- Strengthens the upper hinge corner of a hollow sheet-steel furnace door, where a pivot bush is pressed in.
- Datum: pivot axis; x right, y to the rear.
- Door skin, 1.5 mm: inner faces at x = 14 and y = -23.5, with a 21 mm chamfer between them. The door's open back is at y = 35.
- A 1.5 mm top cap lies directly on this part. A turned boss, 22 mm outside, is welded under it.
- A stiffening channel stands behind the skin from x = -65 to -17; its upper end meets this part's underside.
- Bush: 16 mm outside, 14 mm long, pressed in from the top.
- Load: about 95 N sideways from the door's weight, and up to 200 N more from a hand.
- Quantity: 60 a year.

A 1.5 mm cap can't hold a pressed bush square. I put a 5 mm plate of S235 under the cap and bring the load out to stiffer parts.

The plate is 50 x 58.5 mm. Its outline fits the inside of the skin, chamfer included, so it locates itself in the corner and can be welded along both faces. To the left it runs to x = -36, 19 mm over the end of the stiffening channel, which takes part of the load down the door.

The outline is laser-cut. The 16 mm seat is not finished then, because welding would pull it out of line. It is reamed together with the boss once the door is welded, and masked when the door is painted.

CAD program (OpenSCAD, mm):

```openscad
// Pivot doubler.
// Here x = 0 is the furnace's middle and y = 0 the front of its case; the brief's datum, the pivot axis, stands at PIVOT.
// The underside lies on z = 0.

$fn = 96;

WIDTH = 625;
FRONT = 65;
CHAMFER = 22;
HALF = WIDTH / 2;
T = 1.5;
DOOR_BACK = -5;
PIVOT = [297, -40];
BUSH_D = 16;
DOUBLER_X = 261;  // in the door's hinge corners
DOUBLER_T = 5;
eps = 0.01;

// The corners of the chamfered front, from the left side round to the right.
function nose(back, inset = 0) =
    let (x = HALF - inset, y = inset - FRONT, c = CHAMFER - inset * (2 - sqrt(2)))
    [[-x, back], [-x, y + c], [c - x, y], [x - c, y], [x, y + c], [x, back]];

// The body's outline from above, between x0 and x1.
module plan(back, inset, x0 = -HALF, x1 = HALF) {
    intersection() {
        // drawn past the back, so that only the front corners are rounded
        offset(r = inset) offset(delta = -inset)
            polygon(nose(back + 2 * inset, inset));
        translate([x0, -FRONT])
            square([x1 - x0, FRONT + back]);
    }
}

difference() {
    linear_extrude(DOUBLER_T)
        plan(DOOR_BACK, T, DOUBLER_X);
    translate([PIVOT.x, PIVOT.y, -eps])
        cylinder(d = BUSH_D, h = DOUBLER_T + 2 * eps);
}
```
